- Closes a cut corner of a carrier's chassis, and carries a marker lamp and a laser scanner.
- From the middle of its outer face (x = 0) and the floor (z = 0), in mm:
  - the side and end walls, 6 thick, join at 45°; the outer edges are 226.3 apart
  - top plate: underside at z = 352; the skirt line is z = 60
  - lamp: centre at z = 322, two M4 screws at x = ±49, cable out of its middle
  - scanner shelf: 122 wide, welded to the outer face with its top at z = 172 on two corners and z = 88 on the others
  - two 5 mm scanner cables come out above the shelf, clear of the scanner's middle
- The scanner weighs about 0.2 kg; the real load is a knock in traffic.
- 160 a year, dry hall. One piece should serve all corners.

One flat blank serves all four corners, since only the height of the welded shelf differs. The cable hole, 22 mm for a grommet, sits at x = -38, z = 210. That is above even the higher shelf.

The plate is 6 mm S235, laser cut. The lamp's M4 threads hold directly in it, drilled and tapped in a jig before welding. A 12 mm hole behind the lamp's middle passes its cable, so none shows there.

Its length is 221.3, about 2.5 short of the outer edge at each end. The inner edges of neighbouring plates then touch, and the gap outside takes the corner weld.

The top edge has one notch, 130 long and 1 deep. The 46 mm left at each end touches the top plate and is stitch welded.

CAD program (build123d, mm):

```python
"""Corner skin, drawn flat: x along the wall, y up from the floor (the brief's z), and z outward from the outer face."""

import math
from build123d import *

CORNER = 160
SKIRT_Z = 60  # the skirt's lower edge above the floor
CHASSIS_Z = 360
SKIN = 6
TOP_T = 8
TOP_Z = CHASSIS_Z - TOP_T
MITRE = 2 * SKIN * math.tan(math.radians(22.5))  # the plates meet at their inner edges, for an outside corner weld
CORNER_L = CORNER * math.sqrt(2) - MITRE
STITCH_PITCH = 186
STITCH_GAP = 130
SKIN_SEAM = 1
LAMP_Z, LAMP_SCREW = 322, 49
GROMMET_AT, GROMMET_D = (-38, 210), 22
CUT = Mode.SUBTRACT


def holes(d, at):
    """Round holes in the sketch that is being built."""
    with Locations(*at):
        Circle(d / 2, mode=CUT)


def span(x0, x1, y0, y1, r=0, mode=Mode.ADD):
    """A rectangle by its edges, in the sketch that is being built."""
    with Locations(((x0 + x1) / 2, (y0 + y1) / 2)):
        if r:
            RectangleRounded(abs(x1 - x0), abs(y1 - y0), r, mode=mode)
        else:
            Rectangle(abs(x1 - x0), abs(y1 - y0), mode=mode)


def wall_plate(length, z0, z1, seam):
    """A wall's outline, with the open seams between its stitch welds along the top edge."""
    span(-length / 2, length / 2, z0, z1)
    with Locations((0, z1)):
        with GridLocations(STITCH_PITCH, 0, int(length // STITCH_PITCH), 1):
            Rectangle(STITCH_GAP, 2 * seam, mode=CUT)


LAMP_SCREWS = [(-LAMP_SCREW, LAMP_Z), (LAMP_SCREW, LAMP_Z)]

with BuildPart() as skin:
    with BuildSketch():
        wall_plate(CORNER_L, SKIRT_Z, TOP_Z, SKIN_SEAM)
        holes(4, LAMP_SCREWS)
        holes(12, [(0, LAMP_Z)])
        holes(GROMMET_D, [GROMMET_AT])
    extrude(amount=-SKIN)

result = skin.part
```
